Design the inner half of a toy robot's left foot, which rolls on smooth floors and carries about 1.9 N. Zero is the floor under the ankle, at the seam with the outer half. That half has 4.3 mm posts, which stand 0.8 mm past the seam and have 1.6 mm pilot holes for 2 x 8 mm screws, on the ankle axis, 29 mm up, and 55.6 mm forward, 11.2 mm up. The shin's 7.5 mm ankle eye ends 15.3 mm from the seam. The shin tilts 12° each way, and its instep tongue, 14 mm wide and centred on the seam, reaches 32.2 mm forward from the ankle axis. A 7 x 2 mm O-ring on the ankle eye's end face must be squeezed to 1.6 mm. Two rollers reach 7.4 mm from the seam: a driven one, 22 mm across, 0.5 mm forward and 11 mm up, and an idle one, 12 mm across, 47 mm forward and 6 mm up. Their 2 mm axles end 11.1 and 15 mm from the seam; the driven one turns. A motor's 10 mm end boss, 17 to 19 mm from the seam, needs support 30 mm forward and 11.7 mm up. A trim dome sits on the instep, 45.5 mm forward and 29.8 mm up, where this slopes down 24° toward the toe; its tab, 2 mm wide and 5 mm long, is cemented into a slot across the seam. The other foot's seam is 58 mm away. Make 200,000 a year.

Both roller axles and the motor's end need a seat on this side, so I mould those seats into the shell. It is ABS with a 1.5 mm wall, 1.3 mm in the sole, injection moulded and parted at the seam.

The driven axle runs in a greased 2.1 mm blind hole and is held over 11.1 - 7.7 = 3.4 mm, enough for about 1 N. The idle axle stands still in a closer 2.02 mm hole. A round cradle with a bore of about 10.1 mm steadies the motor's end boss.

At the ankle a 7 mm tube passes through the shin's eye, takes the outer half's post and carries the screw. An 11.2 mm shoulder at 15.3 + 1.6 = 16.9 mm squeezes the O-ring by a fifth. A round cheek outside covers the joint.

The sole stands 1 mm off the floor, with a window for each roller. The window sides lean 4° because the mould shuts on itself there. The shell reaches 22.5 mm from the seam, which leaves 13 mm between matching feet.

CAD program (CadQuery, mm):

```python
"""Left foot inner."""

import math
import cadquery as cq

WALL = 1.5
DRAFT = 1
FAR = 45  # a length that runs out of any shell
CORNER_R, ROOT_R, WINDOW_LEAN = 0.7, 0.4, 4  # inside corners between walls, and at ribs and posts; the sides of a window, where the mould shuts on itself
CLEAR_D = 2.3
BOSS_D = 4.3
WELL_D = 7
WELL_BORE = 4.4
SPIGOT, SEAT, CORE_DRAFT = 0.8, 2.3, 0.6
STOUT_GAP = 1.6
PIN_D = 2
PIN_BORE = 2.1
AXLE_LENGTH = 30
ANKLE_Z = 29
ANKLE_FLAT = 15.3
INSTEP_R = 32.2
INSTEP_HALF = 7
TRIM_BORE = 12.4
FOOT_ROWS = [(1, -61.5, 15.5, 21, 0), (3.5, -63, 17, 22.5, 0), (15, -61, 16, 21.6, 0.05), (17.5, -58, 15, 19.8, 0.05), (26, -54.3, 14, 17.8, 0), (36, -47, 13, 14.5, 0)]  # height, toe, heel, width, rise
FOOT_WIDEST, FOOT_FULLNESS, DECK_Z, DECK_FROM = -30, (2.7, 4), 22.6, -22
DOME_AT = (-45.5, 29.8)
DOME_SLOPE = 24
ANKLE_R = 10.5
ANKLE_FACE = 21
RING_SEAT_D = 11.2
ANKLE, TOE_SCREW = (0, ANKLE_Z), (-55.6, 11.2)
MODULE = 0.5
MOTOR_TEETH = 10
PINION_TEETH = 8
WHEEL_TEETH = 30
OUTPUT_TEETH = 32
ROLLER_D = 22
IDLER_D = 12
TYRE_WIDTH = 14
REAR_AXLE, FRONT_AXLE, GEAR_RISE = (-0.5, ROLLER_D / 2), (-47, IDLER_D / 2), 4
CENTRES = [MODULE * (a + b) / 2 for a, b in ((MOTOR_TEETH, WHEEL_TEETH), (PINION_TEETH, WHEEL_TEETH), (PINION_TEETH, OUTPUT_TEETH))]
GEAR_Y, GEAR_Z = REAR_AXLE[0] - CENTRES[2] * math.cos(math.radians(GEAR_RISE)), REAR_AXLE[1] + CENTRES[2] * math.sin(math.radians(GEAR_RISE))
MOTOR_AT = (GEAR_Y - CENTRES[1] - CENTRES[0], GEAR_Z)
AXLE_END = 19.1
AXLE_AT = AXLE_END - AXLE_LENGTH - 0.2
MOTOR_FACE = 8
MOTOR_LENGTH = 25


def slope(angle):
    return math.tan(math.radians(angle))


def polar(centre, radius, angle):
    return centre[0] + radius * math.cos(math.radians(angle)), centre[1] + radius * math.sin(math.radians(angle))


def oblong(y0, y1, z0, z1, radius=0):
    return [(y0, z0, radius), (y1, z0, radius), (y1, z1, radius), (y0, z1, radius)]


def outline(corners, x, grow=0.0):
    """A closed wire at x through corners (y, z, radius), grown outward by so much."""
    points = [complex(*c[:2]) for c in corners]
    hand = math.copysign(1, sum((a.conjugate() * b).imag for a, b in zip(points, points[1:] + points[:1])))
    at = lambda p: cq.Vector(x, p.real, p.imag)
    bends = []
    for k, p in enumerate(points):
        come, go = ((b - a) / abs(b - a) for a, b in ((points[k - 1], p), (p, points[(k + 1) % len(points)])))
        turn = math.atan2((go / come).imag, (go / come).real)
        out = -1j * hand * (come + go) / abs(come + go)
        p += out * grow / math.cos(turn / 2)
        convex = math.copysign(1, turn * hand)
        radius = max(corners[k][2] + grow * convex, 0.2) if corners[k][2:] and corners[k][2] else 0
        run = radius * abs(math.tan(turn / 2))
        bends.append((p - come * run, p - out * convex * radius * (1 / math.cos(turn / 2) - 1), p + go * run))
    edges = []
    for (start, middle, end), following in zip(bends, bends[1:] + bends[:1]):
        if abs(end - start) > 1e-6:
            edges.append(cq.Edge.makeThreePointArc(at(start), at(middle), at(end)))
        if abs(following[0] - end) > 1e-6:
            edges.append(cq.Edge.makeLine(at(end), at(following[0])))
    return cq.Wire.assembleEdges(edges)


def loft(*wires):
    return cq.Workplane(obj=cq.Solid.makeLoft(list(wires), True))


def prism(corners, start, end, draft=DRAFT, grow=0.0):
    """An extrusion along x that has the outline's size at start and narrows by the draft; a negative draft widens it."""
    return loft(outline(corners, start, grow), outline(corners, end, grow - abs(end - start) * slope(draft)))


def post(at, d, start, end, draft):
    """A round post or hole along x, d across at start, that narrows by the draft; a negative draft widens it."""
    length = abs(end - start)
    way = cq.Vector(math.copysign(1, end - start), 0, 0)
    return cq.Workplane(obj=cq.Solid.makeCone(d / 2, d / 2 - length * slope(draft), length, cq.Vector(start, *at), way))


def web(at, toward, length, d, start):
    """A rib that ties a post of that size to a near wall."""
    rib = [polar(polar(at, out, toward), 0.38 * d * way, toward + 90) for out, way in ((0, -1), (length, -1), (length, 1), (0, 1))]
    return prism(rib, start, -FAR, -CORE_DRAFT)


def well_bore(at):
    """Room for head and driver, the hole for the shank, and the socket for the post's tip."""
    head, hole, socket = WELL_BORE / 2, CLEAR_D / 2, BOSS_D / 2 + 0.15
    bore = [(2, 0), (2, socket), (-SPIGOT, socket), (-SPIGOT, hole), (-SEAT, hole), (-SEAT, head), (-FAR, head + FAR * slope(CORE_DRAFT)), (-FAR, 0)]
    return cq.Workplane("XY").polyline(bore).close().revolve(360, (0, 0, 0), (1, 0, 0)).translate((0, *at))


def on_instep(part):
    return part.rotate((0, 0, 0), (1, 0, 0), DOME_SLOPE).translate((0, *DOME_AT))


def bezier(poles, t):
    """The point at t on one half of a section, and the pace there along the whole section."""
    a, b, c, d = poles
    s = 1 - t
    point = a * s**3 + b * (3 * t * s**2) + c * (3 * t**2 * s) + d * t**3
    pace = ((b - a) * s**2 + (c - b) * (2 * t * s) + (d - c) * t**2) * 6
    return point, pace


def section(z, low, high, height, rise, base, lean):
    """Half a section of the foot: from low to high on the parting, and so high toward the side."""
    a, b = ((2 ** (-1 / n) - 0.5) / 0.375 for n in FOOT_FULLNESS)
    draft, widest = height * slope(1.5 * DRAFT), FOOT_WIDEST
    poles = [(low, base), (low + a * draft, a * height), (widest + a * (low - widest + draft), height), (widest, height), (widest + b * (high - widest - draft), height), (high - b * draft, b * height), (high, base)]
    poles = [cq.Vector(-w, y, z + lean * w + rise * (y - low)) for y, w in poles]
    # one smooth curve, with a short blend where the two halves meet at the widest point
    points, paces = zip(bezier(poles[:4], 0), bezier(poles[:4], 0.99), bezier(poles[3:], 0.01), bezier(poles[3:], 1))
    curve = cq.Edge.makeSpline(list(points), tangents=list(paces), parameters=[0, 0.495, 0.505, 1], scale=False)
    return cq.Wire.assembleEdges([curve, cq.Edge.makeLine(poles[-1], poles[0])])


def foot_body(wall=0.0):
    """Half a foot with its step, instep and saddle, or with a wall the room in it."""
    lifts = (0.85 * wall, wall / 2, -wall / 2, -wall / 2, 0, 0)
    base = -0.5 if wall else 0
    rings = [section(z + lift, toe + wall * 1.1, heel - wall, width - wall * 1.1, rise, base, slope(0.7) if k == 0 else 0)
             for k, ((z, toe, heel, width, rise), lift) in enumerate(zip(FOOT_ROWS, lifts))]
    above = [polar(DOME_AT, -30, DOME_SLOPE), (*polar(DOME_AT, 9, DOME_SLOPE), 5), (-31.5, 32.5, 3), (-25, 26.5, 8), (-8, DECK_Z, 10), (30, DECK_Z), (30, 50), (-75, 50)]
    dome = (
        cq.Workplane("YZ")
        .polyline([(9, 0.6 - wall * 1.1), (36, -11 - wall * 1.1), (36, 5), (9, 5)])
        .close()
        .revolve(360, (0, 0, 0), (0, 1, 0))
    )
    return loft(*rings).cut(prism(above, 1, -30, -DRAFT, wall)).cut(on_instep(dome))


def off_parting(edge):
    return edge.BoundingBox().xmin < 0


def foot_room():
    """The room in half a foot, rounded along the sole and under the deck that carries the ankle's cheek."""
    room = foot_body(WALL)
    room = room.edges().filter(lambda e: off_parting(e) and e.positionAt(0.5).z < FOOT_ROWS[1][0] + WALL).fillet(WALL)
    behind = cq.Workplane("XY").box(100, 100, 100, centered=(True, False, True)).translate((0, DECK_FROM, 0))
    heel = (
        room.intersect(behind)
        .edges()
        .filter(lambda e: off_parting(e) and e.positionAt(0.5).z > DECK_Z - 2 and abs(e.startPoint().y - e.endPoint().y) > 1)
        .fillet(CORNER_R)
    )
    return room.cut(behind).union(heel)


def foot_half(supports):
    """The shell of half a foot round these posts and the drive's socket, with its ankle cheek, the windows of the rollers and the idle roller's bearing."""
    face, gap, wide = ANKLE_FACE, ANKLE_FLAT + 0.4, TYRE_WIDTH / 2 + 0.7
    y, z = REAR_AXLE
    room = (
        foot_room()
        .cut(post(REAR_AXLE, 4.6, -wide, -FAR, -CORE_DRAFT))
        .edges(cq.selectors.BoxSelector((-23, y - 2, z - 2), (-17, y + 2, z + 2)))
        .fillet(ROOT_R)
    )
    hollow = (
        post(ANKLE, 2 * (ANKLE_R - WALL), -(gap - 0.5), -(face - WALL), DRAFT)
        .intersect(prism(oblong(-12, 12, DECK_Z - 0.1, 45), -10, -25, CORE_DRAFT))
        .faces("<X")
        .edges()
        .fillet(ROOT_R)
    )
    room = (
        room.union(hollow)
        .union(prism(oblong(-28.3, 6.3, 18.2, 45, 1.5), 0.5, -14.4, WINDOW_LEAN))  # the deck is open under the shin
        .union(loft(
            outline(oblong(-18, 9.6, DECK_Z - 0.55, 30), 0.5),
            outline(oblong(-8.8, 8.36, DECK_Z - 0.55, 30), -gap, -gap * slope(CORE_DRAFT)),
        ))
        .union(prism(oblong(-INSTEP_R - 1, -20, 23, 45), 0.5, -(INSTEP_HALF + 0.4), WINDOW_LEAN))
    )
    bearing = [post(FRONT_AXLE, 4.6, -(wide - 0.1), -FAR, -CORE_DRAFT), web(FRONT_AXLE, -90, 5, 2.4, -(wide + 0.2))]
    for support in [*supports, *bearing]:
        room = room.cut(support)

    cheek = (
        cq.Workplane("XY")
        .polyline([(-gap, 0), (-gap, ANKLE_R), (-face, ANKLE_R - 0.15), (-face, 0)])
        .close()
        .revolve(360, (0, 0, 0), (1, 0, 0))
        .faces("<X")
        .edges()
        .fillet(1.2)
        .translate((0, *ANKLE))
    )
    neck = post(ANKLE, 2 * ANKLE_R + 0.2, -12, -(gap + 0.5), CORE_DRAFT).intersect(
        prism(oblong(-12, 12, 15, DECK_Z - 0.5), -10, -25, CORE_DRAFT)
    )
    foot = foot_body().union(cheek).union(neck).cut(room)
    for (y, _), w in ((REAR_AXLE, 8.5), (FRONT_AXLE, 6.3)):
        foot = foot.cut(prism(oblong(y - w, y + w, -1, 3.6), 1, -wide, WINDOW_LEAN))
    key = cq.Workplane("XY").box(2.05, 5.1, 6).translate((-0.025, 0, 0))
    return foot.cut(post(FRONT_AXLE, PIN_D + 0.02, -(AXLE_LENGTH / 2 + 0.2), 0, -CORE_DRAFT)).cut(on_instep(key))


def make_left_foot_inner():
    face = -ANKLE_FACE
    cradle = post(MOTOR_AT, 12.6, MOTOR_FACE - MOTOR_LENGTH - 0.35, -FAR, -CORE_DRAFT).cut(
        post(MOTOR_AT, 10.3, -10, -FAR - 1, CORE_DRAFT)
    )  # for the motor's end
    # tubes from this shell's wall, down which the screws go
    wells = [post(at, WELL_D, 1, -FAR, -CORE_DRAFT) for at in (ANKLE, TOE_SCREW)]
    wells.append(web(TOE_SCREW, 168, 9, WELL_D, 1))
    return (
        foot_half([*wells, cradle])
        .cut(post(REAR_AXLE, PIN_BORE, AXLE_AT - 0.8, 0, -CORE_DRAFT))  # the driven axle's bearing
        # the ankle's pivot and the shoulder that squeezes its friction ring
        .union(post(ANKLE, WELL_D, 0, face + 1, -CORE_DRAFT))
        .union(post(ANKLE, RING_SEAT_D, -ANKLE_FLAT - STOUT_GAP, face + 1, -CORE_DRAFT))
        .cut(well_bore(ANKLE))
        .cut(well_bore(TOE_SCREW))
        .cut(post(ANKLE, TRIM_BORE, face + 0.5, face - 1, -30))
    )


result = make_left_foot_inner()
```
